- This part holds a terminal strip guide out to the left of a crimping press, in an indoor workshop.
- Distances run outward from the left side plate's outer face, heights from the arm's middle.
- Inner end: a bracket offers a flat rear face from 8 to 48 mm out. Two M6 screws pass through it at 17 mm, 9 mm above and below the middle.
- Outer end: the guide's angle laps the arm's front face from 168 mm outward, with two M5 threads at 178 mm, again 9 mm above and below.
- In the arm's own plane a torque plate sticks out 1 mm past the side plate.
- Guide and angle weigh 1.3 kg, centred 150 mm in front of the arm. The guide's front edge is 265 mm in front and should sag little.
- Yearly need: 600.

Both joints lie in one plane, so the arm is a flat strip, 183 x 35 x 5 mm, laser-cut with its holes from S355 and zinc-plated. It needs no bend and no machining.

Twist sets the thickness, since the guide hangs well in front: 1.3 kg at 150 mm gives 1.9 N m. Over the free 120 mm between bracket and angle, a 5 mm strip turns by about 0.002 rad, which lowers the guide's front edge by 0.6 mm. At 3 mm thick it would sag about 2.5 mm.

Each end has two holes, 18 mm apart, so that the arm cannot swing about a single screw. They are 6.6 mm for M6 and 5.5 mm for M5. The inner end stops 4 mm from the side plate's face and so clears the torque plate's edge by 3 mm. The outer end runs 9 mm past the M5 holes.

CAD program (FreeCAD, mm):

```python
"""Guide arm.

x = 0 is the press's middle: the left side plate's outer face is x = -100, and outward is -x.
The arm's front face is y = 195, with the rear toward +y; z = 0 is the arm's middle height.
"""

import FreeCAD as App
import Part
from FreeCAD import Vector

CLEAR = {3: 3.4, 4: 4.5, 5: 5.5, 6: 6.6, 8: 9, 10: 11}
FRAME_W = 200
OUTER = FRAME_W / 2
FRAME_BACK = 195
ARM_H = 35
ARM_T = 5
ANGLE_T = 4
ARM_SCREWS = [(-117, z) for z in (-9, 9)]
LAP_X, LAP_SCREWS = (-287, -268), [(-278, z) for z in (-9, 9)]  # where the guide's angle lies on the arm


def drill(d, places):
    """Makes the cylinders that cut holes through the arm along Y."""
    return [Part.makeCylinder(d / 2, ARM_T, Vector(x, FRAME_BACK, z), Vector(0, 1, 0)) for x, z in places]


arm = Part.makeBox(-OUTER - ANGLE_T - LAP_X[0], ARM_T, ARM_H, Vector(LAP_X[0], FRAME_BACK, -ARM_H / 2))
arm = arm.cut(drill(CLEAR[6], ARM_SCREWS) + drill(CLEAR[5], LAP_SCREWS))

result = arm
Part.show(result)
```
